Design the diagonal of a bracket that holds up the free end of a laboratory bench. Two brackets make a pair; 300 diagonals are needed a year.

The datum is the inside corner where the bracket's horizontal arm meets its upright.
- The arm's underside runs 470 mm out from the corner. There its end face begins, sloping at 52° to the horizontal; the diagonal's outer side carries on that slope.
- The upright's face runs 615 mm down from the corner.
- Arm and upright are steel tubes, 50 mm wide.
- A shelf's end, 25 mm deep, lies against the diagonal's side that faces the other bracket, its top 220 mm below the arm.
- Compression is 1.13 kN with the bench loaded and someone leaning on its end.

The load settles little: 1.13 kN on a 50 x 50 x 3 mm tube, 551 mm² in section with its rounded corners, is 2 MPa. Buckling is far off at this length. The size comes from the joints. A 50 mm tube is flush with arm and upright on both sides, so it can be welded all round, and the shelf finds a flat side to lie on.

S235 tube is sawn at both ends. The upper cut lies flat under the arm and the lower one stands flat against the upright. At 52° the outer side is 470 / cos 52° = 763 mm long, and it reaches the upright 602 mm below the arm, 13 mm above the upright's end. The slanted cuts also lengthen the welds: the tube's 50 mm depth becomes 63 mm at the top and 81 mm at the bottom.

The model, in build123d:

```python
"""Bracket strut."""

import math
from functools import cache
from build123d import *

CABINET_X = (-545, 685)
CABINET_Y = (-430, 410)
POST = 50
TUBE_WALL = 3
BRACKET_X = -1065
BRACKET_ANGLE = 52
CUT = Mode.SUBTRACT


def at(axis, u, v, w):
    return Vector(*{"x": (w, u, v), "y": (u, w, v), "z": (u, v, w)}[axis[-1]])


def way(axis):
    return at(axis, 0, 0, -1 if axis[0] == "-" else 1)


def rect(us, vs, r=0):
    return [(us[0], vs[0], r), (us[1], vs[0], r), (us[1], vs[1], r), (us[0], vs[1], r)]


def outline(axis, corners, w):
    """A sketch through corners (u, v) or (u, v, radius)."""
    points, ends, edges = [at(axis, c[0], c[1], w) for c in corners], [], []
    for k, (corner, here) in enumerate(zip(corners, points)):
        r = corner[2] if len(corner) > 2 else 0
        back, on = (points[k - 1] - here).normalized(), (points[(k + 1) % len(points)] - here).normalized()
        half = math.radians(back.get_angle(on)) / 2
        leg = r / math.tan(half)
        ends.append((here + back * leg, here + (back + on).normalized() * (r / math.sin(half) - r) if r else None, here + on * leg))
    for (start, crown, end), following in zip(ends, ends[1:] + ends[:1]):
        if crown is not None:
            edges.append(Edge.make_three_point_arc(start, crown, end))
        if (following[0] - end).length > 1e-6:
            edges.append(Edge.make_line(end, following[0]))
    return Face(Wire(edges))


def prism(axis, corners, span, mode=Mode.ADD):
    extrude(outline(axis, corners, span[0]), span[1] - span[0], way(axis), mode=mode)


def windows(axis, outlines, span):
    extrude([outline(axis, corners, span[0]) for corners in outlines], span[1] - span[0], way(axis), mode=CUT)


def tube(axis, us, vs, span, wall=TUBE_WALL, r=4):
    prism(axis, rect(us, vs, r), span)
    prism(axis, rect((us[0] + wall, us[1] - wall), (vs[0] + wall, vs[1] - wall), max(r - wall, 0)), span, CUT)


INNER_Y = (CABINET_Y[0] + POST, CABINET_Y[1] - POST)
FRONT_POST_Y = (CABINET_Y[0], INNER_Y[0])
UPRIGHT_X = (CABINET_X[0] - POST, CABINET_X[0])
BRACKET_SLOPE = math.tan(math.radians(BRACKET_ANGLE))


@cache
def make_bracket_strut():
    # Drawn along its own axis: x runs down the outer side from the top mitre's outer corner, and z points from that side
    # towards the corner of arm and upright. In y the tube keeps its place in the cabinet, from -430 to -380.
    with BuildPart() as p:
        length = (UPRIGHT_X[0] - BRACKET_X) / math.cos(math.radians(BRACKET_ANGLE))
        tube("x", FRONT_POST_Y, (0, POST), (0, length))
        windows("y", [[(0, 0), (POST / BRACKET_SLOPE, POST), (0, POST)], [(length, 0), (length, POST), (length - POST * BRACKET_SLOPE, POST)]], FRONT_POST_Y)
    return p.part


result = make_bracket_strut()
```
